A cold metal block keeps reagent vials cool inside an analyzer. Insulation must close its sides; it is built up from three identical pieces, stacked.

- The block measures 232 x 150 mm in plan, with corners of 4 mm radius, and is 46 mm high. It stands on a metal drain pan of the same outline, 8 mm thick, which is just as cold and needs its sides closed too. The datum is the pan's underside.
- A sheet-metal deck lies 74 mm above the datum. The stack should come close to it without pushing it up.
- About 20 mm is free all round the block.
- The block is 10 K colder than the air around it. Each piece may let in at most 1 W.
- Condensation is likely, so the material mustn't soak up water.
- No load but its own weight. It is fitted once and stays in place.
- 900 pieces are needed a year.

Closed-cell foam insulates and takes up no water. I cut each piece as a closed ring from 24 mm sheet, so there is no upright joint for damp air to enter. Three rings make 72 mm, which leaves 2 mm under the deck.

The ring is 12 mm wide. With foam of about 0.035 W/(m K), one piece leaks 0.764 m x 0.024 m x 0.035/0.012 x 10 K = 0.5 W, half of what is allowed. It also leaves 8 mm of the free space for leads.

The inside follows the block with 0.1 mm to spare on each side, enough to slip it on and bond it. The outer corners have a radius of 16 mm, which keeps the wall 12 mm thick round the bends. The plain outline suits a simple knife die.

The model, in build123d:

```python
"""Cooler jacket."""

import math
from functools import cache
from build123d import *

BLOCK_SIZE = (232, 150)
JACKET_T = 12
JACKET_HIGH = 24
WAYS = {"+X": (1, 0, 0), "-X": (-1, 0, 0), "+Y": (0, 1, 0), "-Y": (0, -1, 0), "+Z": (0, 0, 1), "-Z": (0, 0, -1)}
CUT = Mode.SUBTRACT


def both(half, middle=0):
    return (middle - half, middle + half)


def outline(corners):
    """A face through (u, v) corners; a third number rounds that corner."""
    points, ends, edges = [Vector(c[0], c[1]) for c in corners], [], []
    for k, (corner, p) in enumerate(zip(corners, points)):
        a, b = (points[k - 1] - p).normalized(), (points[(k + 1) % len(points)] - p).normalized()
        r, half = corner[2] if len(corner) > 2 else 0, math.radians(a.get_angle(b)) / 2
        ends.append((p + a * (r / math.tan(half)), p + (a + b).normalized() * (r / math.sin(half) - r), p + b * (r / math.tan(half))) if r else (p,))
    for here, after in zip(ends, ends[1:] + ends[:1]):
        edges += [Edge.make_three_point_arc(*here)] if len(here) > 1 else []
        edges += [Edge.make_line(here[-1], after[0])] if (here[-1] - after[0]).length > 1e-6 else []
    return Face(Wire(edges))


def oblong(u0, u1, v0, v1, r=0):
    return [(u0, v0, r), (u1, v0, r), (u1, v1, r), (u0, v1, r)]


def prism(axis, corners, start, end, mode=Mode.ADD):
    """An outline in (y, z), (x, z) or (x, y), extruded along the axis from start to end."""
    plane = {"X": Plane.YZ.offset(start), "Y": Plane.XZ.offset(-start), "Z": Plane.XY.offset(start)}[axis]
    extrude(plane * outline(corners), amount=end - start, dir=WAYS["+" + axis], mode=mode)


@cache
def make_cooler_jacket():
    x, y = BLOCK_SIZE[0] / 2, BLOCK_SIZE[1] / 2
    with BuildPart() as jacket:
        prism("Z", oblong(*both(x + JACKET_T), *both(y + JACKET_T), 4 + JACKET_T), 0, JACKET_HIGH)
        prism("Z", oblong(*both(x + 0.1), *both(y + 0.1), 4), 0, JACKET_HIGH, CUT)
    return jacket.part


result = make_cooler_jacket()
```
